An operator changes the worn focusing tube of an abrasive waterjet head by undoing this nut, which closes a slit collet on the tube and must hold it through a 150 N sideways knock. Measured down from the lower end of the nozzle's body, the collet is 14.6 mm across for the first 3 mm, tapers to 12 mm at 6.5 mm and goes on at 12 mm to 18.5 mm; the body, stainless like the collet, has an M16 × 1 male thread that runs 8.5 mm up from its end, and flats above for a 16 mm spanner. The work lies 50.5 mm below the same end, the whole nozzle tilts to 60 degrees over it in wet garnet, and 150 nuts are needed a year.

Thread, cone and bore must share one axis, so the nut is turned from stainless 304 bar, which stands the wet. Dry, it would gall on the stainless body and collet and could seize, so thread and cone must be wiped clean of garnet and coated with anti-seize paste at every change of tube. The hexagon is milled while the piece is still on its stub.

Inside, a cone with the collet's own slope, about 20 degrees to the axis, pushes the collet inward and up against the body. Below it a 12.2 mm hole lets the collet's shank through.

The M16 × 1 thread is 10.5 mm deep, of which 8.5 mm engages. The hexagon is 19 mm across flats. That leaves 1.5 mm of wall over the thread, and the nut's spanner differs from the 16 mm one that holds the body.

The nut is 16 mm long and ends 7.5 mm below the body. With the jet at 60 degrees its lower edge still clears the sheet by more than 12 mm. Both ends are chamfered 1.4 mm.

The part in FreeCAD (millimetres):

```python
"""Nozzle nut. z = 0 is on the work and z runs up along the jet, so the lower end of the nozzle's body is at z = 50.5."""

import math
import FreeCAD as App
import Part
from FreeCAD import Vector

BODY_HEX = 19
MIXER_THREAD = (16, 1)
NUT_Z, NUT_THREAD_L = (43, 59), 10.5
COLLET_D = 12
COLLET_HEAD = 14.6
COLLET_CONE = (44, 47.5)


def hexagon(flats, z):
    radius = flats / 2 / math.cos(math.pi / 6)
    corners = [Vector(radius * math.cos(k * math.pi / 3), radius * math.sin(k * math.pi / 3), z) for k in range(6)]
    return Part.Face(Part.makePolygon(corners + corners[:1]))


def chamfered(points):
    """The corners of a profile; a third number chamfers that corner."""
    corners = []
    for k, (u, v, *size) in enumerate(points):
        for other in (points[k - 1], points[(k + 1) % len(points)]) if size else ():
            share = size[0] / math.dist((u, v), other[:2])
            corners.append((u + (other[0] - u) * share, v + (other[1] - v) * share))
        corners += [] if size else [(u, v)]
    return corners


def section(points):
    """A profile in the x-z plane, to revolve about z."""
    corners = [Vector(x, 0, z) for x, z in chamfered(points)]
    return Part.Face(Part.makePolygon(corners + corners[:1]))


HEX_R = 11  # bar over the corners of a 19 mm hexagon
NUT_CORE = MIXER_THREAD[0] - MIXER_THREAD[1]
NOZZLE_NUT = [(COLLET_D / 2 + 0.1, NUT_Z[0]), (HEX_R, NUT_Z[0], 1.4), (HEX_R, NUT_Z[1], 1.4), (MIXER_THREAD[0] / 2, NUT_Z[1]), (MIXER_THREAD[0] / 2, NUT_Z[1] - NUT_THREAD_L),
              (NUT_CORE / 2, NUT_Z[1] - NUT_THREAD_L), (NUT_CORE / 2, COLLET_CONE[1] - 1), (COLLET_HEAD / 2 - 0.37, COLLET_CONE[1] - 1), (COLLET_D / 2 + 0.1, COLLET_CONE[0] + 0.27)]

nut = section(NOZZLE_NUT).revolve(Vector(0, 0, 0), Vector(0, 0, 1), 360)
nut.rotate(Vector(0, 0, 0), Vector(0, 0, 1), 30)  # the seam lies at the middle of a flat, clear of the corner chamfers
nut = nut.common(hexagon(BODY_HEX, NUT_Z[0]).extrude(Vector(0, 0, NUT_Z[1] - NUT_Z[0])))

result = nut
Part.show(result)
```
